At the foot of a robot's pedestal, a sheet guard keeps carts off the frame. It is carried by a level round rod. Design the piece that joins the guard's sheets to the rod; each guard has two.

- Datum: the rod's axis. The rod is 25 mm in diameter and 1,440 mm long, and the piece is slid along it to its place and welded.
- Front panel, 3 mm sheet, 12 kg: its back face lies 28 mm in front of the axis, and it rises from the height of the axis.
- Lower apron, 3 mm sheet, 1.3 kg: its front face lies 28 mm behind the axis. It hangs down from 10 mm above the axis.
- Both sheets are welded on.
- Both lean back 10° from upright, which brings the panel to its rail. The distances above are taken along the sheets and square to them.
- The panel's upper part is welded to a rail. Knocks from carts: 500 N.
- Quantity: 600 a year.

The piece has to offer a straight edge to each sheet and a hole to the rod, so a flat plate standing across the rod does it all. It is laser-cut from 15 mm S235, thick enough for a fillet weld on both sides.

The two edges lie 28 mm either side of the hole's centre, where the sheets want them. The front edge runs 75 mm up from the axis, so the heavy panel gets a long weld. The rear edge is short, as the apron weighs little. From there the outline slopes up to the front edge's top.

The hole is 25.4 mm, so the lug slides along the rod without force. Some 15 mm of steel is left around it; a 500 N knock loads that by about 1 MPa. Three corners are rounded to 14 mm, where carts and hands may touch.

CAD program (build123d, mm):

```python
"""Panel lug. The rod's axis is Z; Y runs up along the sheets, and -X points to the front."""

import math
from build123d import *

ROD_D = 25
LUG_T = 15
LUG_REACH = 28


def shape(corners):
    """A face through corners (x, y) or (x, y, radius)."""
    points, edges, ends = [Vector(*c[:2]) for c in corners], [], []
    for k, corner in enumerate(corners):
        before, after = (points[k - 1] - points[k]).normalized(), (points[(k + 1) % len(points)] - points[k]).normalized()
        back = corner[2] / math.tan(math.radians(before.get_angle(after)) / 2) if corner[2:] else 0
        ends.append((points[k] + before * back, points[k] + after * back))
        if back:
            edges.append(Edge.make_tangent_arc(ends[k][0], -before, ends[k][1]))
    edges += [Edge.make_line(a[1], b[0]) for a, b in zip(ends, ends[1:] + ends[:1]) if (a[1] - b[0]).length > 1e-6]
    face = Face(Wire(edges))
    return face if face.normal_at().Z > 0 else -face


def section(corners):
    """A half section (radius, z) to revolve about Z."""
    return shape(corners).moved(Plane.XZ.location)


def spun(corners, place=Location()):
    return Solid.revolve(section(corners), 360, Axis.Z).moved(place)


class Drilled(BasePartObject):
    """A plain hole, from this depth under its place to this height above it."""

    def __init__(self, diameter, depth, above=0):
        super().__init__(spun([(0, above), (0, -depth), (diameter / 2, -depth), (diameter / 2, above)]), mode=Mode.SUBTRACT)


def plate(face, thickness, *holes):
    """A flat piece; holes: (diameter, points)."""
    with BuildPart() as flat:
        extrude(face, thickness)
        for diameter, points in holes:
            with Locations(*points):
                Drilled(diameter, 0, thickness)
    return flat.part


result = plate(shape([(-LUG_REACH, -28, 14), (LUG_REACH, -28, 14), (LUG_REACH, 28, 14), (-14, 75), (-LUG_REACH, 75)]), LUG_T, (ROD_D + 0.4, [(0, 0)]))
```
